This is the bottom half of a table unit that pumps air for a training glove; 20,000 a year, sent by courier. From the centre of its underside (x, y, z in mm): the top half meets it at z 44 on a 180 x 154 outline with 26 corners, held by 2.9 mm screws from below at (±76, ±57). A 250 g pump lies along x in a rubber sleeve 30 long, centred at (28, 37, 27), which must be squeezed to radius 21.9; its clamp screws down at z 22, 28 either side. A battery 37 x 68 x 18.6 is centred at (48.5, -34.5), top at 24.5. Two 15 mm square valves, tops also at 24.5, lie from x -22 to 16 at y -12 and -62, and need 6.5 of slide toward +x. An exhaust valve, 20 x 13 and 15 high, is tubed to them and slides with them; it lies from x 1.5 to 21.5 at y -37, top at 24.5. Two steel plates on foam hold valves and battery down, with screws at z 26.5 at (8, -25), (8, -49), (23.5, -23) and (73.5, -23). At (y, z), the -x wall takes M10 at (-37, 17) and M6 at (-42, 37), the +x wall M8 at (-42, 35) and a 19.8 x 12.9 switch at (0, 33), for walls up to 3. The pump needs air. Four feet, 3 high, are glued under the floor at (±52, ±56).

Everything heavy stands on this floor, so I mould the supports in one piece with the shell, in ABS. The walls are 3 mm, the most that the switch can grip, and lean 1.5° for draft. A 2 mm tongue on the rim locates the top half.

Five ribs, 1.6 mm thick and 6 mm apart, are cut to radius 21.9 and cradle the sleeve. The middle one runs on to tie the clamp's two bosses together. Ribs clearly thinner than the wall limit sink marks outside.

Low fences, up to z 12.5, hold battery and valves sideways in a drop. Those round the valves are 6.5 mm longer, for the slide. Bosses beside them take hold-down plates. The exhaust valve has no fence, just two ribs under it and the valves' plate over it. Toward +x, though, only foam and tubes hold all three valves: a drop on that end could slide them back and pull their tube off the socket in the -x wall. So once they are in place, a rubber block 6.5 thick, 13 wide and up to z 14 must be stuck to the floor behind each; the exhaust valve's block bears on the battery's fence.

Four towers rise to 46 mm. Each is hollow from below, so a short screw reaches the top half through a 3 mm seat. Twelve floor slots, 2 mm wide, let the pump breathe where drips from above can't enter.

The part in FreeCAD (millimetres):

```python
"""Lower shell."""

import math
import FreeCAD as App
import Part
from FreeCAD import Vector

TUBE_D = 8
UNIT_L = 180
UNIT_W = 154
UNIT_R = 26
SEAM_H = 44
WALL = 3
SHELL_DRAFT = 1.5
LIP = 2
RIB = 1.6
CASE_SCREWS = [(x, y) for x in (-76, 76) for y in (-57, 57)]
TOWER_H, PUMP_DECK, DECK, BOSS_D, PILOT_D, CLEAR_D = 46, 22, 24.5, 6, 2.3, 3.3
PUMP = Vector(0, 37, 27)
MOTOR_D = 38
SLEEVE_X, SLEEVE_L, SLEEVE_D, SLEEVE_BORE, SQUEEZE = 28, 30, 44, 37, 0.15
SLEEVE_WALL = (math.sqrt(SLEEVE_D**2 - SLEEVE_BORE**2 + MOTOR_D**2) - MOTOR_D) / 2  # stretched over the motor
CLAMP_R = round(MOTOR_D / 2 + SLEEVE_WALL * (1 - SQUEEZE), 1)
CRADLE_RIBS, CRADLE_PITCH = 5, 6
CLAMP_SCREW_Y = 28
AIR_Y, AIR_Z, AIR_SLIDE = -37, 17, 6.5  # the valves are laid in so far toward +x, and slid back until their tube sits on the barb of the M10 air socket
CROSS = Vector(-16, AIR_Y, AIR_Z)
CROSS_PORT, SOLENOID_Y, SOLENOID_W, SOLENOID_HEAD, SOLENOID_FRAME = 4, 25, 15, 12, 26
DUMP_L = 20
DUMP_W = 13
BATTERY, BATTERY_SIZE = Vector(48.5, -34.5, DECK), (37, 68, 18.6)
PLATE_HOLES = (12, 25)
PAD_FITTED = 2
PLATES = (
    App.Placement(Vector(8, AIR_Y, DECK + PAD_FITTED), App.Rotation(Vector(0, 0, 1), 90)),
    App.Placement(BATTERY + Vector(0, 11.5, PAD_FITTED), App.Rotation()),
)
FITTINGS = {"air": (-1, AIR_Y, AIR_Z, 10), "mirror": (-1, -42, 37, 6), "charger": (1, -42, 35, 8), "switch": (1, 0, 33, None)}  # wall, y, z, thread
SWITCH_CUT = (19.8, 12.9)


def turned(outline):
    """A solid of revolution from (along, radius) points."""
    points = [Vector(r, 0, a) for a, r in outline]
    face = Part.Face(Part.makePolygon(points + points[:1]))
    return face.revolve(Vector(0, 0, 0), Vector(0, 0, 1), 360)


def rectangle(length, width, z):
    """A centred rectangular wire at height z."""
    x, y = length / 2, width / 2
    return Part.makePolygon([Vector(-x, -y, z), Vector(x, -y, z), Vector(x, y, z), Vector(-x, y, z), Vector(-x, -y, z)])


def rounded_rectangle(length, width, radius, z):
    """A centred rectangular wire with round corners at height z."""
    x, y = length / 2 - radius, width / 2 - radius
    centres = [(x, y), (-x, y), (-x, -y), (x, -y)]
    arcs = [
        Part.makeCircle(radius, Vector(cx, cy, z), Vector(0, 0, 1), 90 * i, 90 * i + 90)
        for i, (cx, cy) in enumerate(centres)
    ]
    edges = []
    for i in range(4):
        edges.append(Part.makeLine(arcs[i - 1].Vertexes[-1].Point, arcs[i].Vertexes[0].Point))
        edges.append(arcs[i])
    return Part.Wire(edges)


def drafted(length, width, top, draft=0.6):
    """A block from top down into the floor, its foot wider by the draft."""
    foot = WALL - 0.2
    grow = 2 * (top - foot) * math.tan(math.radians(draft))
    return Part.makeLoft([rectangle(length, width, top), rectangle(length + grow, width + grow, foot)], True, True)


def lean(z):
    return abs(z - SEAM_H) * math.tan(math.radians(SHELL_DRAFT))


def shell_body(end, inset=0.0, wall=0.0):
    """A solid from the seam to the height end, a floor below it or a roof above; inset draws in the sides, wall the floor or roof."""
    far = end + (wall if end < SEAM_H else -wall)
    wires = []
    for z in (SEAM_H, far):
        d = inset + lean(z)
        wires.append(rounded_rectangle(UNIT_L - 2 * d, UNIT_W - 2 * d, UNIT_R - d, z))
    body = Part.makeLoft(wires, True, True)
    return body.makeFillet(7 - wall, [e for e in body.Edges if abs(e.CenterOfMass.z - far) < 0.01])


def lip():
    """The lower shell's tongue."""
    inset = WALL / 2 + 0.1
    outer = Part.Face(rounded_rectangle(UNIT_L - 2 * inset, UNIT_W - 2 * inset, UNIT_R - inset, SEAM_H))
    inner = Part.Face(rounded_rectangle(UNIT_L - 2 * WALL, UNIT_W - 2 * WALL, UNIT_R - WALL, SEAM_H))
    up = Vector(0, 0, LIP)
    return outer.extrude(up).cut(inner.extrude(up))


def wall_hole(name, reach=0.5):
    side, y, z, thread = FITTINGS[name]
    depth = WALL + 0.5
    x = side * (UNIT_L / 2 - lean(z) - depth)
    length = depth + reach
    if thread:
        return Part.makeCylinder(thread / 2 + 0.15, length, Vector(x, y, z), Vector(side, 0, 0))
    width, height = SWITCH_CUT
    return Part.makeBox(length, width, height, Vector(min(x, x + side * length), y - width / 2, z - height / 2))


def boss(foot, top, pilot_end):
    """A boss for a 2.9 thread-forming screw, with a lead-in."""
    out, flare = (1 if top > foot else -1), abs(top - foot) * math.tan(math.radians(0.6))
    return turned([(foot, 0), (foot, BOSS_D / 2 + flare), (top, BOSS_D / 2), (top, 1.5), (top - out * 0.5, PILOT_D / 2), (pilot_end, PILOT_D / 2 - 0.15), (pilot_end, 0)])


def rests(length, width, top):
    """Two ribs under a bought unit."""
    rib = drafted(RIB, width, top)
    return [rib.translated(Vector(side * length / 4, 0, 0)) for side in (-1, 1)]


def fence(length, width, top, rest):
    """Low walls round a bought unit, and its rests."""
    walls = drafted(length + 2 * RIB, width + 2 * RIB, top)
    walls = walls.cut(drafted(length + 0.4, width + 0.4, top, -0.6))
    return walls.fuse(rests(length, width + 1, rest)).removeSplitter()


def pump_cradle():
    sleeve = Part.makeCylinder(CLAMP_R, SLEEVE_L, Vector(-SLEEVE_L / 2, 0, PUMP.z), Vector(1, 0, 0))
    ribs = []
    for i in range(CRADLE_RIBS):
        x = (i - (CRADLE_RIBS - 1) / 2) * CRADLE_PITCH
        # the middle rib ties the clamp's two bosses
        width = 2 * CLAMP_SCREW_Y - BOSS_D + RIB if x == 0 else SLEEVE_D + 4
        rib = drafted(RIB, width, PUMP_DECK - 4).translated(Vector(x, 0, 0))
        ribs.append(rib.cut(sleeve))
    return ribs


SOLENOIDS = [CROSS + Vector(0, side * SOLENOID_Y, 0) for side in (1, -1)]  # inlet, outlet
STUB_L = SOLENOID_Y - SOLENOID_W / 2 - CROSS_PORT
DUMP = CROSS + Vector(CROSS_PORT + STUB_L, 0, 0)
CLAMP_SCREWS = [PUMP + Vector(SLEEVE_X, side * CLAMP_SCREW_Y, PUMP_DECK - PUMP.z) for side in (-1, 1)]
CLAMP_SCREWS += [plate.multVec(Vector(side * x, 0, 0)) for plate, x in zip(PLATES, PLATE_HOLES) for side in (-1, 1)]


def flat(point):
    return Vector(point.x, point.y, 0)


def shell_fittings():
    """All that stands on the lower shell's floor."""
    tower = turned([(WALL - 0.2, 0), (WALL - 0.2, 5.5), (TOWER_H, 5), (TOWER_H, 0)])
    solenoid = fence(SOLENOID_HEAD + SOLENOID_FRAME + AIR_SLIDE, SOLENOID_W, AIR_Z - TUBE_D / 2 - 0.5, DECK - SOLENOID_W)
    battery = fence(BATTERY_SIZE[1], BATTERY_SIZE[0], 12.5, DECK - BATTERY_SIZE[2])
    battery = battery.rotated(Vector(0, 0, 0), Vector(0, 0, 1), 90)
    return [
        *[tower.translated(Vector(x, y, 0)) for x, y in CASE_SCREWS],
        *[boss(WALL - 0.2, at.z, WALL + 1).translated(flat(at)) for at in CLAMP_SCREWS],
        *[solenoid.translated(flat(at + Vector((SOLENOID_FRAME + AIR_SLIDE) / 2, 0, 0))) for at in SOLENOIDS],
        *[rib.translated(flat(DUMP + Vector(DUMP_L / 2, 0, 0))) for rib in rests(DUMP_L, DUMP_W, DECK - SOLENOID_W)],
        battery.translated(flat(BATTERY)),
        *[rib.translated(flat(PUMP + Vector(SLEEVE_X, 0, 0))) for rib in pump_cradle()],
    ]


def screw_well():
    return turned([(0, 0), (0, 3.7), (TOWER_H - WALL, 3.2), (TOWER_H - WALL, CLEAR_D / 2), (TOWER_H, CLEAR_D / 2), (TOWER_H, 0)])


def floor_openings():
    """Screw wells, and vents that let the pump breathe and cool its motor."""
    outline = [
        Part.LineSegment(Vector(1, -11, 0), Vector(1, 11, 0)),
        Part.Arc(Vector(1, 11, 0), Vector(0, 12, 0), Vector(-1, 11, 0)),
        Part.LineSegment(Vector(-1, 11, 0), Vector(-1, -11, 0)),
        Part.Arc(Vector(-1, -11, 0), Vector(0, -12, 0), Vector(1, -11, 0)),
    ]
    slot = Part.Face(Part.Wire([c.toShape() for c in outline])).extrude(Vector(0, 0, WALL))
    vents = [
        slot.translated(Vector(x + (i - 2.5) * 5, y, 0))
        for x, y in ((-44, 6), (-14, PUMP.y))
        for i in range(6)
    ]
    return [screw_well().translated(Vector(x, y, 0)) for x, y in CASE_SCREWS] + vents


shell = shell_body(0)
shell = shell.cut(shell_body(0, WALL, WALL))
shell = shell.fuse(lip()).removeSplitter()
shell = shell.fuse(shell_fittings()).removeSplitter()
shell = shell.cut(floor_openings())
shell = shell.cut([wall_hole(name) for name in FITTINGS])

result = shell.removeSplitter()
Part.show(result)
```
